The fork of a small castor swivels between two rows of loose 2.5 mm balls and carries the wheel. Heights are above the floor.

The upper row has 16 balls on a 13.2 mm ring, centred at 31.38 mm. The lower row has 10 balls on an 8.4 mm ring, centred at 28.26 mm, in a cup 12.7 mm across; leave 0.3 mm of play above them. A fixed pivot 5.6 mm across passes through. Four screw heads hang above, down to 32.75 mm, the nearest edge 15.9 mm from the pivot's axis.

The wheel is 24.5 mm across and 14 mm wide at its hub. Its axle, 5 mm across, lies 15 mm behind the pivot at 12.25 mm. The load is 6 N, plus knocks from the side. The yearly number is 10,000, for dry indoor use.

One pressing can be crown, ball races and both legs, so I blank it from 1 mm mild steel with the legs attached, draw it over a punch, pierce it and zinc plate it.

The upper race is a groove 0.7 mm deep in the crown. The lower balls touch the flat underside inside that groove, so they need no race of their own. The crown's top lies at 30.8 mm, 1.9 mm below the screw heads. The pivot hole is 5.9 mm, which keeps the fork off the pivot while the balls carry it.

The legs are 14.6 mm apart inside, 0.3 mm clear of the hub on each side. They run back and down to rounded eyes with 5.1 mm holes. A skirt 4.2 mm deep round the front joins them and stiffens the crown against side knocks.

CAD program (build123d, mm):

```python
"""Castor fork. The origin lies on the pivot's axis at the crown's top face, 30.81 mm above the floor; the wheel lies toward +x."""

from math import acos, cos, radians, sin
from build123d import *

TYRE_R = 33.5
AXLE_Z = TYRE_R
BOLT_PITCH = 17.5
BLOCK_EDGE = 3.5
BASE_Z = AXLE_Z + BOLT_PITCH / 2 + BLOCK_EDGE
SPACER_L = 10
TRAIL = 15
SHEET_T = 1
DISH_DEPTH = 2.8
FORK_R, FORK_W, FORK_REAR, FORK_BEND, SKIRT_DEPTH, EYE_R = 12.3, 16.6, 15, 2.5, 4.2, 4.1
BALL_D = 2.5
UPPER_RING = 6.6
RACE_DEPTH = 0.7
KING_D = 5.6
ROLLER_R = 12.25
CASTOR_AXLE_D = 5
BALL_PLAY = 0.02
KING_PLAY = 0.3
PLATE_Z = BASE_Z - SPACER_L
UPPER_BALL_Z = PLATE_Z - DISH_DEPTH - SHEET_T + RACE_DEPTH - BALL_D / 2 - BALL_PLAY
FORK_Z = UPPER_BALL_Z - BALL_D / 2 - BALL_PLAY + RACE_DEPTH


def polar(r, angle):
    return r * cos(angle), r * sin(angle)


def rod(d, z0, z1, at=(0, 0)):
    return Solid.make_cylinder(d / 2, z1 - z0, Plane((*at, z0)))


def race_section(inset):
    """The groove that the upper balls run in, below z = 0 (inset = 0), or the bead behind it (inset = SHEET_T)."""
    trough, blend = BALL_D / 2 + 0.1 + inset, SHEET_T + 0.3 - inset
    turn = acos(1 - RACE_DEPTH / (trough + blend))
    half, kink = (trough + blend) * sin(turn), (trough * sin(turn), -inset - blend * (1 - cos(turn)))
    with BuildSketch(Plane.XZ) as section:
        with BuildLine():
            ThreePointArc((UPPER_RING - kink[0], kink[1]), (UPPER_RING, -inset - RACE_DEPTH), (UPPER_RING + kink[0], kink[1]))
            for s in (-1, 1):
                TangentArc((UPPER_RING + s * half, -inset), (UPPER_RING + s * kink[0], kink[1]), tangent=(-s, 0))
            Polyline((UPPER_RING - half, -inset), (UPPER_RING - half, 1), (UPPER_RING + half, 1), (UPPER_RING + half, -inset))
        make_face()
    return section.sketch


def fork_form(inset):
    """The fork's outside (inset = 0) or inside (inset = SHEET_T) as a solid that runs on past its trimmed edges."""
    r, w, rear = FORK_R - inset, FORK_W / 2 - inset, 2 * TRAIL
    with BuildPart() as form:
        with BuildSketch(Plane.XY.offset(-inset)) as plan:
            Circle(r)
            Rectangle(rear, 2 * w, align=(Align.MIN, Align.CENTER))
            fillet([v for v in plan.vertices() if 0 < v.X < FORK_R and abs(abs(v.Y) - w) < 0.01], 5 + inset)
        extrude(amount=-FORK_Z)
        fillet(form.faces().sort_by(Axis.Z)[-1].edges().sort_by(Axis.X)[:-1], FORK_BEND - inset)
        revolve(race_section(inset), Axis.Z, mode=Mode.SUBTRACT)
    return form.part


def fork_side():
    """The fork seen along the wheel's axle: crown, skirt and leg."""
    eye = Vector(TRAIL, ROLLER_R - FORK_Z)
    front, rear = (eye + Vector(polar(EYE_R, radians(a))) for a in (232, 18))
    with BuildSketch(Plane.XZ) as side:
        with BuildLine():
            Polyline(rear, (FORK_REAR, -FORK_BEND), (FORK_REAR, 1), (-FORK_R - 1, 1), (-FORK_R - 1, -SKIRT_DEPTH), (-3.5, -SKIRT_DEPTH), front)
            ThreePointArc(front, eye + Vector(0, -EYE_R), rear)
        make_face()
        fillet(side.vertices().sort_by_distance((-3.5, -SKIRT_DEPTH, 0))[0], 8)
    return side.sketch


with BuildPart() as fork:
    add(fork_form(0))
    add(fork_form(SHEET_T), mode=Mode.SUBTRACT)
    extrude(fork_side(), amount=FORK_R + 1, both=True, mode=Mode.INTERSECT)
    add(rod(KING_D + KING_PLAY, -2 * SHEET_T, 0), mode=Mode.SUBTRACT)
    with BuildSketch(Plane.XZ):
        with Locations((TRAIL, ROLLER_R - FORK_Z)):
            Circle((CASTOR_AXLE_D + 0.1) / 2)
    extrude(amount=FORK_W, both=True, mode=Mode.SUBTRACT)

result = fork.part
```
